Roof over the steered front wheel of a pool robot. Datum: the floor under the wheel's centre; y forward, z up.

- Wheel: radius 21, width 14; its hub with the clips at its ends is 30 long and 11 across. Its axle is 68 mm long at z 21, with ends 3.2 mm thick, and swings up to 18° about (23, 0).
- The axle may not lift off the base's rails at x ±18.6, y −20 to 7.
- Screw posts for 2.2 mm screws, tops at z 24.3: (23, 4.6), (−23, 4.5), (±12, −35).
- A removable pin limits the swing, at (−23, −11.8) or (−28.5, −20.5). Its 5 mm shank needs guiding, and its collar sits at z 32.
- The base's floor is open for x ±17.5 from y −30; its nose slot is 25 wide, up to z 49.5.
- Room: 69.6 wide; a bulkhead closes it behind, at y −38.5; the nose wall's inner face runs from y 13 at z 24 to y 16.7 at z 37, and is nearly upright above.
- Load: 30 N up from the axle. Pool water; 50,000 a year.

When the robot is set down, the axle pushes up against this part, so it is a structural lid. The front screws are closest to the axle and take most of it: 30 N × 35 ÷ 39.6 = 27 N, about 13 N each.

A 2 mm ABS plate lies on the posts. Two ribs hang from it at x ±18.6 and end 0.3 mm above the axle's ends, which can roll along them but not climb out. A hood rises from the plate, 35 mm wide inside like the floor's opening. Its roof is at z 49.5, level with the top of the nose slot and 7.5 mm above the wheel.

Two sockets with 5.2 mm bores guide the limiting pin in either position, up to z 32. A rib ties the first to the hood, because the axle knocks against that pin. The front edge leans with the nose wall. The moulding draws straight up and down.

The model, in OpenSCAD:

```openscad
// Wheel housing. Roofs the front wheel and its axle, and holds the locking pin.
//
// y is measured from the robot's middle: the brief's datum lies at y = 144 (FRONT_Y). x and z are the brief's.

$fn = 96;
eps = 0.01;

WALL = 2.4;
THIN = 2.0;
RIB = 1.4;
DRAFT = 1.0;  // of walls
FINE = 0.6;  // of ribs, bosses and bores
SMALL_CLEAR = 2.5;
NOSE_Y = 164;
PROW_Y = 167;
PROW_LEAN = 16;
WELL_X = 35;
WELL_OPEN = [17.5, 114, 154.5];
NOSE_SLOT = [12.5, 49.5];  // half its width, z of its top; the steered wheel clears it
WHEEL_R = 21;
FRONT_Y = 144;
AXLE_END_D = 3.2;
RAIL_X = 18.6;
RAIL_Y = [124, 151];
STEER_X = 23;  // the axle swings about its right end
STEER = 10;
STEER_SMALL_POOL = 18;
AXLE_POSTS = [[STEER_X, FRONT_Y + 4.6], [-STEER_X, FRONT_Y + 4.45], [12, 109], [-12, 109]];
LOCK_PIN_D = 4;
LOCK_PIN_SHANK = 5;
LOCK_HOLES = [for (p = [[-23, STEER], [-28.5, STEER_SMALL_POOL]])
    [p[0], FRONT_Y - (STEER_X - p[0]) * tan(p[1]) - (AXLE_END_D + LOCK_PIN_D) / 2 / cos(p[1])]];
HOUSING_Z = 24.3;
SOCKET_Z = 32;

// A side view (y, z), extruded along x.
module across() {
    rotate([90, 0, 90])
        linear_extrude(height = 440, center = true)
            children();
}

// A rib from a to b that is t thick at its edge z1 and thicker toward its root z0.
module rib(a, b, z0, z1, t = RIB, draft = FINE) {
    high = abs(z1 - z0);
    long = norm(b - a);
    grow = 2 * high * tan(draft);
    middle = (a + b) / 2;
    translate([middle[0], middle[1], z0])
        rotate(atan2(b[1] - a[1], b[0] - a[0]))
            mirror([0, 0, z1 < z0 ? 1 : 0])
                linear_extrude(height = high, scale = [long / (long + grow), t / (t + grow)])
                    square([long + grow, t + grow], center = true);
}

module hood(wall) {
    half = WELL_OPEN[0];
    back = WELL_OPEN[1];
    top = NOSE_SLOT[1] + THIN;
    corner = 6;
    z0 = HOUSING_Z - wall;
    r = corner - wall / cos(DRAFT);

    // the arch's back leans from (back - 3, 20) to (back - 1, top)
    bend = 20;
    lean = atan(2 / (top - 20));
    bend_y = back - 1 - bend * tan(lean) + bend / cos(lean);

    intersection() {
        hull()
            for (x = [-1, 1] * (half + THIN - corner), y = [back - THIN + corner, 175 - corner])
                translate([x, y, z0])
                    cylinder(h = 60 - z0, r1 = r, r2 = r - (60 - z0) * tan(DRAFT));
        across()
            offset(delta = -wall)
                hull() {
                    translate([bend_y, top - bend])
                        circle(r = bend, $fn = 180);
                    polygon([[back - 3, 20], [180, top], [180, 20]]);
                }
    }
}

// The room behind the leaning prow and the nose's wall.
module nose_room() {
    prow = PROW_Y - (WALL + 0.6) / cos(PROW_LEAN);  // at z = 50
    nose = NOSE_Y - WALL - 1.2;  // at z = 60
    across()
        intersection() {
            polygon([
                [90, 5],
                [prow - 45 * tan(PROW_LEAN), 5],
                [prow + 10 * tan(PROW_LEAN), 60],
                [90, 60]
            ]);
            polygon([[90, 5], [nose + 55 * tan(FINE), 5], [nose, 60], [90, 60]]);
        }
}

module plate() {
    translate([0, 0, HOUSING_Z])
        linear_extrude(height = THIN)
            offset(r = 1) offset(delta = -1)
                translate([0.5 - WELL_X, 106])
                    square([2 * WELL_X - 1, 170 - 106]);
}

module lock_sockets() {
    high = SOCKET_Z - HOUSING_Z;
    r = (LOCK_PIN_SHANK + 3.2) / 2;
    for (spot = LOCK_HOLES)
        translate([spot[0], spot[1], HOUSING_Z])
            cylinder(h = high, r1 = r + high * tan(FINE), r2 = r);
    rib(LOCK_HOLES[0], [-WELL_OPEN[0], LOCK_HOLES[0][1]], HOUSING_Z, SOCKET_Z - 0.5, 5);
}

module lock_bores() {
    high = SOCKET_Z - HOUSING_Z;
    r = (LOCK_PIN_SHANK + 0.2) / 2;
    for (spot = LOCK_HOLES)
        translate([spot[0], spot[1], HOUSING_Z - eps])
            cylinder(h = high + 2 * eps, r1 = r, r2 = r + high * tan(FINE));
}

difference() {
    intersection() {
        union() {
            difference() {
                union() {
                    plate();
                    hood(0);
                    lock_sockets();
                }
                hood(THIN);
            }
            // rails over the axle
            for (x = [-RAIL_X, RAIL_X])
                rib([x, RAIL_Y[0]], [x, RAIL_Y[1]], HOUSING_Z, WHEEL_R + AXLE_END_D / 2 + 0.3);
        }
        nose_room();
    }
    for (spot = AXLE_POSTS)
        translate([spot[0], spot[1], HOUSING_Z - eps])
            cylinder(h = THIN + 2 * eps, d = SMALL_CLEAR);
    lock_bores();
}
```
